Technicians must be able to lift the upper frame off our shelf robot without a press. Four pins hold it to the lift's links, and this is that pin.

From outside inward it passes a 15.9 mm steel lug with a reamed 20 mm hole, then a 1.5 mm bush flange, then a 15.9 mm link with a dry composite bush of 20 mm bore, 16.5 mm long with its flange. An M6 set screw in the lug bears on it. A standard 20 mm shaft circlip, 1.2 mm thick, closes the inner end. The pin goes in and comes out from the outer side.

The link rocks on the pin at every lift. An even load is 1.56 kN; allow 3.1 kN for badly loaded shelves. No grease. 4,000 a year.

Hand fitting rules out a press fit, so the whole shank is ground to 19.96 mm and slides through both lug and bush. The set screw keeps it from turning in the lug, so the wear stays in the bush.

A dry bush wants a hard, smooth partner. The pin is turned from 16MnCr5, case-hardened to 58 HRC and ground.

Its head is 26 mm across and 3 mm thick, and stops against the lug. The circlip groove starts 34.1 mm from the head. Lug, flange and link take 33.3 mm, so the joint keeps a little play and cannot bind. A small taper at the end helps it find the holes.

The link stands beside the lug, which bends the pin: 3,100 N × 9.5 mm / 781 mm³ = 38 MPa. The bush sees 3,100 / (20 × 16.5) = 9 MPa.

CAD program (FreeCAD, mm):

```python
"""Slip pin. Goes in and out by hand, so that the lift frame comes off without a press."""

import FreeCAD as App
import Part
from FreeCAD import Vector

PIN_D, PIN_HEAD_D, PIN_HEAD, PIN_GRIP, PIN_L = 20, 26, 3, 34.1, 37.5
CLIP_GROOVE_D, CLIP_GROOVE = 19, 1.3  # DIN 471


def turned(profile):
    """A profile of (radius, z) revolved about z."""
    points = [Vector(r, 0, z) for r, z in profile]
    face = Part.Face(Part.makePolygon(points + points[:1]))
    return face.revolve(Vector(0, 0, 0), Vector(0, 0, 1), 360)


def solid_of(*profile):
    """Closes a profile on the axis."""
    return [(0, profile[0][1]), *profile, (0, profile[-1][1])]


RUN_R = PIN_D / 2 - 0.02  # slides in lug and bush (f7)
SLIP_PIN_PROFILE = [(RUN_R - 0.5, PIN_L), (RUN_R, PIN_L - 1), (RUN_R, 0), (PIN_HEAD_D / 2, 0), (PIN_HEAD_D / 2, -PIN_HEAD)]

pin = turned(solid_of(*SLIP_PIN_PROFILE))
groove = turned([(CLIP_GROOVE_D / 2, PIN_GRIP), (PIN_D, PIN_GRIP), (PIN_D, PIN_GRIP + CLIP_GROOVE), (CLIP_GROOVE_D / 2, PIN_GRIP + CLIP_GROOVE)])

result = pin.cut(groove)
Part.show(result)
```
